This arm joins a robot's climbing flipper to its swing shaft. Four per robot, 320 a year, in mud and water. Origin: the shaft's axis at its end face; x toward the flipper's tip, z outward.

The shaft ends in a 76 mm flange with six M8 threads on a 60 mm circle. A turning 25 mm shaft with a 37 mm seal passes through its middle.

The track tensioner lies on z = 10 from x = 114 outward, with M8 threads at x = 174 and 192. It must slide 3 mm either way and then lock. A 600 N spring, 21 mm across with its axis at z = 22.5, pushes it outward from x = 130, inside a channel 23 wide and 24 high that begins at x = 118. An M5 screw at y = 13, z = 4 must be able to draw it back; its lug starts at x = 212.

The sprocket's rim passes at z = 12, and screw heads on the hull reach z = -10.25 within 68 mm of the shaft's axis, and z = -11.8 further out. Loads: 235 N m about the shaft, and 470 N sideways at the tip, x = 470.

The sideways load decides the section. At x = 85 it bends the arm with 470 N x 0.385 m = 181 N m, and a bar 38 x 12 mm sees 181,000 / 912 = 198 MPa. That is too close to the yield of 6061, about 240, so the arm is 7075-T6, at about 500. The shaft's torque, across the 38 mm, gives only 67 MPa.

The arm is milled from both sides. It widens to 88 mm round the shaft, where a recess 2 mm deep centres it on the flange. The 40 mm hole leaves the seal reachable.

Two slots, 8.2 wide, give the tensioner its 3 mm either way. A block 8 mm thick stands up into the channel; it backs the spring and, at 22.9 wide, guides the tensioner. The M5 thread for drawing back is tapped into the arm's end, at x = 206.

The model, in build123d:

```python
"""Swing arm. z from the hull's middle: the shaft's end face, z = 0 in the brief, lies here at z = 144."""

from math import acos, atan2, cos, degrees, dist, radians, sin
from build123d import *

TRACK_X = 169
RAIL_W = 30
SPRING_X0 = 130
GUIDE_HALF = 11.5
SWING_ARM_END, DRAW_LUG_X, DRAW_LUG_T, TAKE_UP = 206, 212, 6, 3  # a screw through the lug draws the tensioner back against its spring
PITCH = {2: 0.4, 2.5: 0.45, 3: 0.5, 4: 0.7, 5: 0.8, 6: 1, 8: 1.25, 10: 1.5}
CLEARANCE = {2: 2.4, 2.5: 2.9, 3: 3.4, 4: 4.5, 5: 5.5, 6: 6.6, 8: 9, 10: 11}
CAP_HEAD = {2: 3.8, 2.5: 4.5, 3: 5.5, 4: 7, 5: 8.5, 6: 10, 8: 13, 10: 16}
CUT, KEEP = Mode.SUBTRACT, Mode.INTERSECT
ON_X = Plane.YZ
ON_Z = Plane.XY
DOWN = (Align.CENTER, Align.CENTER, Align.MAX)


def polar(r, angle, at=(0, 0)):
    return at[0] + r * cos(radians(angle)), at[1] + r * sin(radians(angle))


def ring_of(r, count, first=0, at=(0, 0)):
    return [polar(r, first + 360 * k / count, at) for k in range(count)]


def discs(d, *points):
    with BuildSketch() as s:
        with Locations(*(points or [(0, 0)])):
            Circle(d / 2)
    return s.sketch


def outline(*points):
    """A polygon; a third number rounds that corner."""
    with BuildSketch() as s:
        turn = sum(a[0] * b[1] - a[1] * b[0] for a, b in zip(points, points[1:] + points[:1]))
        Polygon(*[p[:2] for p in (points if turn > 0 else points[::-1])], align=None)
        for p in points:
            if len(p) > 2 and p[2]:
                fillet(s.vertices().sort_by_distance((*p[:2], 0))[0], p[2])
    return s.sketch


def slab(u0, u1, v0, v1, r=0):
    return outline((u0, v0, r), (u1, v0, r), (u1, v1, r), (u0, v1, r))


def normals(circles):
    """The outward direction of each straight of a band round circles (u, v, r), taken anticlockwise."""
    pairs = zip(circles, circles[1:] + circles[:1])
    return [degrees(atan2(b[1] - a[1], b[0] - a[0]) - acos((a[2] - b[2]) / dist(a[:2], b[:2]))) for a, b in pairs]


def wrap(*circles):
    """The face inside a band round circles (u, v, r), taken anticlockwise."""
    ways = normals(circles)
    with BuildSketch() as s:
        with BuildLine():
            for k, (u, v, r) in enumerate(circles):
                a, b, after = ways[k - 1], ways[k], circles[(k + 1) % len(circles)]
                ThreePointArc(polar(r, a, (u, v)), polar(r, a + (b - a) % 360 / 2, (u, v)), polar(r, b, (u, v)))
                Line(polar(r, b, (u, v)), polar(after[2], b, after[:2]))
        make_face()
    return s.sketch


def slot(a, b, r):
    return wrap((*a, r), (*b, r))


def is_hollow(face, vertex):
    """Whether the outline has a corner there that points into the face."""
    a, b = [e % 0 if (e @ 0 - Vector(vertex)).length < 1e-4 else -(e % 1) for e in face.edges() if e.distance_to(vertex) < 1e-4]
    return (a + b).length > 0.02 and not face.is_inside(Vector(vertex) + (a + b).normalized() * 0.05)


def merged(*sketches, less=(), within=None, blend=0):
    """Sketches as one, with a radius in each hollow corner."""
    with BuildSketch() as s:
        for sketch in sketches:
            add(sketch)
        for sketch in less:
            add(sketch, mode=CUT)
        if within:
            add(within, mode=KEEP)
        if blend:
            fillet([v for v in s.vertices() if is_hollow(s.face(), v)], blend)
    return s.sketch


def pad(sketch, plane, w0, w1, mode=Mode.ADD):
    """The sketch, extruded from w0 to w1 along the plane's normal."""
    extrude(plane.offset(w0).location * sketch, amount=w1 - w0, dir=plane.z_dir, mode=mode)


def pocket(sketch, plane, w0, w1):
    pad(sketch, plane, w0, w1, CUT)


def turned(*points, plane=ON_Z, mode=Mode.ADD):
    """A profile of (radius, height), revolved about the plane's normal; a third number chamfers that corner."""
    profile = []
    for k, p in enumerate(points):
        if len(p) > 2:
            for q in (points[k - 1], points[(k + 1) % len(points)]):
                f = p[2] / dist(p[:2], q[:2])
                profile.append((p[0] + f * (q[0] - p[0]), p[1] + f * (q[1] - p[1])))
        else:
            profile.append(p)
    revolve((plane.location * Plane.XZ.location * outline(*profile)).faces(), Axis(plane.origin, plane.z_dir), mode=mode)


def seat(d, plane, mouth, floor, *points):
    """Bearing seats with a lead-in at the mouth."""
    way = 0.5 if floor > mouth else -0.5
    for u, v in points or [(0, 0)]:
        turned((0, mouth), (d / 2 + 0.5, mouth), (d / 2, mouth + way), (d / 2, floor), (0, floor), plane=Plane(plane.location * Pos(u, v)), mode=CUT)


def seats(plane, w, points, way=1):
    """Places of screws: each on the face that its head bears on, with z toward the head."""
    return [plane.location * Location((u, v, w), (0 if way > 0 else 180, 0, 0)) for u, v in points]


def moved(frame, places):
    return [frame * place for place in places]


def holes(places, d, depth, start=0):
    with Locations(*[place * Pos(0, 0, -start) for place in places]):
        Cylinder(d / 2, depth, align=DOWN, mode=CUT)


def clear(places, m, depth, sunk=0):
    """Clearance holes, with counterbores that reach "sunk" above the seats."""
    holes(places, CLEARANCE[m], depth)
    if sunk:
        holes(places, CAP_HEAD[m] + (0.5 if m < 6 else 1), sunk, -sunk)


def tap(places, m, start, tip):
    """Blind threads that begin "start" under the seats, for screws that end "tip" under them."""
    depth = tip - start + 1.6 * PITCH[m]
    holes(places, m, depth, start)
    holes(places, round(m - PITCH[m] + 0.001, 1) if m != 2.5 else 2.05, depth + 2 * PITCH[m], start)


ARM_SCREWS = seats(ON_Z, 152, ring_of(30, 6, 30))
TENSIONER_SCREWS = [(174, 0), (192, 0)]
DRAW_SCREW = seats(ON_X, DRAW_LUG_X + DRAW_LUG_T, [(13, -RAIL_W / 2 - 6)])

z0, z1 = 142, TRACK_X - RAIL_W / 2
with BuildPart() as arm:
    pad(merged(wrap((0, 0, 44), (85, 0, 19)), slab(85, SWING_ARM_END, -19, 19, 2)), ON_Z, z0, z1)
    pad(slab(SPRING_X0 - 8, SPRING_X0, 0.05 - GUIDE_HALF, GUIDE_HALF - 0.05, 2.5), ON_Z, z1, z1 + 22)  # seats the spring and guides the tensioner
    seat(76.05, ON_Z, z0, 144)
    pocket(discs(40), ON_Z, z0, z1)
    clear(ARM_SCREWS, 8, 10, 2)
    for x, y in TENSIONER_SCREWS:
        pocket(slot((x - TAKE_UP, y), (x + TAKE_UP, y), 4.1), ON_Z, z0, z1)
    tap(moved(Pos(0, 0, TRACK_X), DRAW_SCREW), 5, DRAW_LUG_X + DRAW_LUG_T - SWING_ARM_END, 20 + TAKE_UP)

result = arm.part
```
